A gear motor raises a drone's landing leg by turning a screw in a travelling nut. Design the screw.

Datum: the motor-side face of the bearings; positive toward the leg.
- Two bearings, 6 mm bore, from 0 to 10 mm; their inner rings are 8.9 mm outside. A 0.5 mm shim and a 3 mm M6 nut clamp them.
- Travelling nut: M6 × 1, 11 mm long, its centre between 21.3 and 70.8 mm.
- Motor shaft: 3 mm with a flat, ending at -4.1 mm. An access hole for a set screw lies at -6 mm.
- Behind the bearings, 12.5 mm diameter is free back to -10 mm. The leg swings beyond 85 mm.
- Torque 0.03 N m; axial load 83 N in a hard landing, which the screw must hold with the motor off.
- Dust and grass; 120 a year.

Coupling, bearing seat and thread in one piece stay in line and need no extra joint. I turn the screw from 303 stainless, in two grips from sawn bar, and run it in grease.

M6 with 1 mm pitch has a lead angle of 3.4°, well under the friction angle, so the leg can't drive the motor back. The 83 N load is small for the thread.

The first 8.5 mm is plain, 6 mm in diameter, for the bearings. The thread runs from 10 to 77 mm, because the nut's far face reaches 76.3 mm. A 4.4 mm tip, 3 mm long, leads the nut on and has a centre hole.

A groove from 8.5 to 10 mm relieves the thread at the bearing seat. Without it, the thread's run-out, 1 mm or more, would stop the M6 nut short of the shim's face at 10.5 mm and leave the bearings loose. The groove is 4.4 mm in diameter, under the thread's 4.8 mm core; the second bearing keeps 3.5 mm of its seat.

Behind the bearings, an 8 mm step presses on the inner rings only. Then comes a head 9 mm in diameter and 9 mm long. Its 3.05 mm socket, 7 mm deep, takes the motor shaft, and an M3 hole at -6 mm takes the set screw that bears on the flat.

The part in CadQuery (millimetres):

```python
"""Lead screw."""

import cadquery as cq

CENTRE_HOLE = 0.9
GEARMOTOR_SHAFT = 3
SCREW_D, SCREW_HEAD_D, SCREW_HEAD_L, SCREW_STEP, SCREW_L, SCREW_SOCKET, SET_SCREW_AT = 6, 9, 9, (8, 0.5), 77, 7, 3.5
SCREW_TIP_D, SCREW_TIP_L = 4.4, 3  # run-in for the thread
SCREW_RELIEF_D, SCREW_RELIEF_L, SCREW_THREAD_AT = 4.4, 1.5, 10  # the relief ends where the thread starts

back = -SCREW_STEP[1] - SCREW_HEAD_L
screw = (
    cq.Workplane("XY")
    .circle(SCREW_D / 2)  # bearing seat, then M6
    .extrude(SCREW_L)
    .faces(">Z")
    .chamfer((SCREW_D - SCREW_TIP_D) / 2)
)
tip = cq.Workplane("XY").circle(SCREW_TIP_D / 2).extrude(SCREW_L + SCREW_TIP_L)
centre_hole = cq.Solid.makeCone(
    0, CENTRE_HOLE, CENTRE_HOLE, pnt=cq.Vector(0, 0, SCREW_L + SCREW_TIP_L - CENTRE_HOLE)
)
relief = (  # thread relief, so that the nut reaches the shim
    cq.Workplane("XY", origin=(0, 0, SCREW_THREAD_AT - SCREW_RELIEF_L))
    .circle(SCREW_D)
    .circle(SCREW_RELIEF_D / 2)
    .extrude(SCREW_RELIEF_L)
)
step = cq.Workplane("XY").circle(SCREW_STEP[0] / 2).extrude(-SCREW_STEP[1])
head = cq.Workplane("XY", origin=(0, 0, back)).circle(SCREW_HEAD_D / 2).extrude(SCREW_HEAD_L)
socket = cq.Workplane("XY", origin=(0, 0, back)).circle((GEARMOTOR_SHAFT + 0.05) / 2).extrude(SCREW_SOCKET)
set_screw = cq.Workplane("YZ", origin=(0, 0, back + SET_SCREW_AT)).circle(3 / 2).extrude(SCREW_HEAD_D)

screw = (
    screw.union(tip)
    .cut(cq.Workplane(obj=centre_hole))
    .cut(relief)
    .union(step)
    .union(head)
    .cut(socket)
    .cut(set_screw)
)

result = screw
```
